A spray nozzle hangs under a drone's motor mount. Design the link between them.

The mount ends in a downward jaw, 16 mm wide. Three M4 screws cross it in a row along the arm, 22 mm apart and 7 mm above its lower edge, and they also clamp the mount to its arm. Use the midpoint between the two screws farthest out along the arm as datum, with x along the arm and z up. The nozzle's stem is a 19 mm round bar with an M5 thread in its flat top. It hangs upright on the datum's axis, with its top anywhere from z = -12 to z = -20, and the cap on its lower end reaches 132 mm down from there.

The nozzle weighs little, but crops and crates catch it: allow 20 N sideways at its lower end. It lives in spray and vibration. Four go on each aircraft, 800 a year.

A knock of 20 N at the nozzle's end brings 2.64 N m into whatever holds its top, so I want support on both sides of the jaw. A U of 2 mm sheet does that: 16 mm wide inside, 34 mm long and 19 mm high. The jaw's own two screws farthest out along the arm pass through both cheeks, so no extra screw is needed in the mount.

Half the moment goes to each side of the base. Across the 5.5 mm hole the base keeps 28.5 mm of width, and the stress is about 69 MPa. 5052-H32 carries that, bends without cracking and stands the spray.

The stem's top lies at z = -14. That leaves 5 mm between base and jaw, enough for the low head of an M5 screw. The screw therefore goes in first, on the bench, and the nozzle is mounted complete.

The blank is cut by laser and bent twice. The cheeks' upper corners are rounded to 3 mm.

The model, in CadQuery:

```python
"""Nozzle stirrup.

The origin is the middle of the base's underside, where the stem's top lies, 14 mm below the brief's datum.
JAW_SCREWS_X and STEM_X count from the motor's axis, JAW_SCREW_Z and STIRRUP_Z from the arm's.
"""

import cadquery as cq

CLEAR = {3: 3.4, 4: 4.5, 5: 5.5, 6: 6.6}
JAW_W = 16
JAW_SCREWS_X, JAW_SCREW_Z = (-36, -14, 8), -26
STIRRUP_T, STIRRUP_Z, STIRRUP_L, STIRRUP_H, STIRRUP_CORNER = 2, -40, 34, 19, 3
STEM_X = (JAW_SCREWS_X[1] + JAW_SCREWS_X[2]) / 2


def channel(inside, height, t, length):
    """A U of sheet along x, standing on z = 0."""
    outer = (
        cq.Workplane("XY")
        .box(length, inside + 2 * t, height, centered=(True, True, False))
        .edges("|X and <Z")
        .fillet(2 * t)
    )
    inner = (
        cq.Workplane("XY", origin=(0, 0, t))
        .box(length, inside, height - t, centered=(True, True, False))
        .edges("|X and <Z")
        .fillet(t)
    )
    return outer.cut(inner)


jaw_screws = (
    cq.Workplane("XZ")
    .pushPoints([(x - STEM_X, JAW_SCREW_Z - STIRRUP_Z) for x in JAW_SCREWS_X[1:]])
    .circle(CLEAR[4] / 2)
    .extrude(JAW_W, both=True)
)
stem_screw = cq.Workplane("XY").circle(CLEAR[5] / 2).extrude(STIRRUP_T)

stirrup = (
    channel(JAW_W, STIRRUP_H, STIRRUP_T, STIRRUP_L)
    .edges("|Y and >Z")
    .fillet(STIRRUP_CORNER)
    .cut(jaw_screws)
    .cut(stem_screw)
)

result = stirrup
```
